- Turns two swinging blades under a mower deck at 3,200 rpm, with 13 N m.
- Datum: the crankshaft's axis. The piece lies flat against a steel hub, 72 mm across.
- A 3/8 inch bolt goes into the crankshaft's end. Two M8 threads in the hub lie 27 mm from the axis, at right angles to the blades' line.
- The blades, 4 mm thick, pivot 165 mm out on either side, 0.5 mm below the piece. Each pivot bush has a 14 mm spigot, 4.5 mm long, that must be located without play.
- Pull: 5.5 kN outward at each pivot, from blade, bush and bolt.
- The deck's walls stand 267 mm from the axis.
- It meets stones, wet grass and sap. Balance matters.
- 400 a year.

The pull is the main load, and it runs in line from pivot to pivot, so a flat bar suits it, though the blades hang below the bar and bend it too. It is laser-cut from 5 mm S355 and the same on both sides of the axis, which balances it.

At each pivot the bar is 46 mm wide. Less the 14 mm hole, 160 mm² remain: 5.5 kN gives 34 MPa. The blades' middle lies 5 mm below the bar's, so the pull also bends the bar, with up to 27.5 N m: on a section of 32 x 5 mm, or 133 mm³, that is 206 MPa. Together they make up to 240 MPa, two thirds of the yield. The remaining third is for stones. The holes are reamed, so the spigots carry the pull and the pivot bolts only clamp.

The middle widens to 84 mm. It covers the hub's face and makes room for the three bolts in a row across the bar: a 10 mm hole for the crankshaft's bolt and two of 8.5 mm. It is zinc-plated, so the bolts clamp metal and not a layer of paint that would creep.

The model, in CadQuery:

```python
"""Blade carrier."""

import math
import cadquery as cq

SIDES = (1, -1)  # both ways from the axis
BLADE_W = 50
BLADE_PIVOT = 165
SPIGOT_D = 14
CARRIER_T = 5
CARRIER_BOLT_R = 27


def polar(radius, angle):
    return (radius * math.cos(math.radians(angle)), radius * math.sin(math.radians(angle)))


hub_r = 42
eye_r = BLADE_W / 2 - 2
end = BLADE_PIVOT + eye_r

# the straight edges touch the hub and the end eyes at this angle
touch = math.degrees(math.acos((hub_r - eye_r) / BLADE_PIVOT))
hub_x, hub_y = polar(hub_r, touch)
eye_x, eye_y = polar(eye_r, touch)
eye_x += BLADE_PIVOT

carrier = (
    cq.Workplane("XY")
    .moveTo(eye_x, -eye_y)
    .threePointArc((end, 0), (eye_x, eye_y))
    .lineTo(hub_x, hub_y)
    .threePointArc((0, hub_r), (-hub_x, hub_y))
    .lineTo(-eye_x, eye_y)
    .threePointArc((-end, 0), (-eye_x, -eye_y))
    .lineTo(-hub_x, -hub_y)
    .threePointArc((0, -hub_r), (hub_x, -hub_y))
    .close()
    .pushPoints([(0, 0)])
    .circle(5)
    .pushPoints([(s * BLADE_PIVOT, 0) for s in SIDES])
    .circle(SPIGOT_D / 2)
    .pushPoints([(0, s * CARRIER_BOLT_R) for s in SIDES])
    .circle(4.25)
    .extrude(CARRIER_T)
)

result = carrier
```
